Behind its last roller, a track frame narrows from full width to two plates, one flat on the other, that carry the travel drive. One slanting wall must close the open side of this tail.

Datum in plan: the track's centreline, at the rear face of the frame's cross wall. Inboard is negative.
- The wall starts 18 mm outboard at the cross wall.
- It ends on the drive's plate, 62 mm inboard and 263 mm back. This plate is 15 mm thick and lies on the frame's inboard plate of 12 mm.
- Floor and top plates are 186 mm apart, face to face.
- On the left track, an M16 lock nut sits on the inboard plate, 33 mm back and 163 mm above the floor plate. A 36 mm socket must reach it straight from outboard.

The track can pull the drive forward with 31.6 kN on the centreline. Mud packs in here. Two alike per machine, 24 a year.

The track pulls on the centreline, but the two plates that carry the drive, 27 mm thick together, have their middle 62 + 13.5 = 75.5 mm inboard, so the tail is bent sideways by 31.6 kN × 0.0755 m = 2.4 kNm. A slanting wall between floor and top makes the tail a closed box, which takes this far better than the two plates alone.

The wall runs 80 mm across and 263 mm back, so it is 275 mm long, and it is 186 mm high to fill the gap. I use 8 mm S355, laser-cut flat, with welds along its edges.

The nut needs a way in. A notch 48 mm wide starts 12 mm from the front end and runs from 139 mm up to the top edge. The slant and the plate's thickness leave about 43 mm of straight passage for the 36 mm socket. The lower corners have a radius of 20 mm, and the top plate closes the notch into a window.

CAD program (build123d, mm):

```python
"""Frame brace. Closes the tapering box. A socket reaches the M16 lock nut through its notch.
Drawn flat: x runs back along the slant from the wall's front end, y up from the floor plate, z through the thickness."""

import math
from collections import namedtuple
from build123d import *

def polar(r, angle, about=(0, 0)):
    return about[0] + r * math.cos(math.radians(angle)), about[1] + r * math.sin(math.radians(angle))


def heading(a, b):
    return math.degrees(math.atan2(b[1] - a[1], b[0] - a[0]))


WEB = 8
CHEEK = 15
FRAME_HALF = 77
FRAME_TOP_Z = 268
FLOOR_Z = 74
END_WALL_Y = 362
BRACE = ((18, END_WALL_Y), (CHEEK - FRAME_HALF, 625))
GAUGE_YS = {1: (-195, 395), -1: (10, 320)}
GAUGE_Z = 245
Lobe = namedtuple("Lobe", "x y r")  # a round end about a centre; a plain (x, y, r) is a corner with that fillet


def outline(corners, mode=Mode.ADD):
    """Draws a contour of straights and arcs. With lobes it runs anticlockwise."""
    count, runs, edges = len(corners), [], []
    for a, b in zip(corners, corners[1:] + corners[:1]):
        ra, rb = (c.r if isinstance(c, Lobe) else 0 for c in (a, b))
        way = heading(a, b) - math.degrees(math.asin((rb - ra) / math.dist(a[:2], b[:2])))
        runs.append([polar(ra, way - 90, a), polar(rb, way - 90, b), way])
    for k, c in enumerate(corners):
        before, after = runs[k - 1], runs[k]
        turn = (after[2] - before[2]) % 360
        if isinstance(c, Lobe):
            middle = polar(c.r, before[2] - 90 + turn / 2, c)
        elif len(c) > 2 and c[2]:
            turn = (turn + 180) % 360 - 180
            back, hand = c[2] * abs(math.tan(math.radians(turn / 2))), math.copysign(90, turn)
            before[1], after[0] = polar(-back, before[2], c), polar(back, after[2], c)
            middle = polar(c[2], before[2] - hand + turn / 2, polar(c[2], before[2] + hand, before[1]))
        else:
            continue
        edges.append(Edge.make_three_point_arc(before[1], middle, after[0]))
    edges += [Edge.make_line(runs[k][0], runs[k][1]) for k in range(count)]
    add(Face(Wire(edges)), mode=mode)


def window(a, b, r, mode=Mode.SUBTRACT):
    outline([(a[0], a[1], r), (b[0], a[1], r), (b[0], b[1], r), (a[0], b[1], r)], mode)


def oblong(a, b, r=0):
    window(a, b, r, Mode.ADD)


BOX_H = FRAME_TOP_Z - FLOOR_Z - WEB

notch = (GAUGE_YS[1][1] - END_WALL_Y, GAUGE_Z - FLOOR_Z - WEB)
with BuildPart() as p:
    with BuildSketch():
        oblong((0, 0), (math.dist(*BRACE), BOX_H))
        window((notch[0] - 21, notch[1] - 24), (notch[0] + 27, BOX_H + 24), 20)
    extrude(amount=WEB)

result = p.part
```
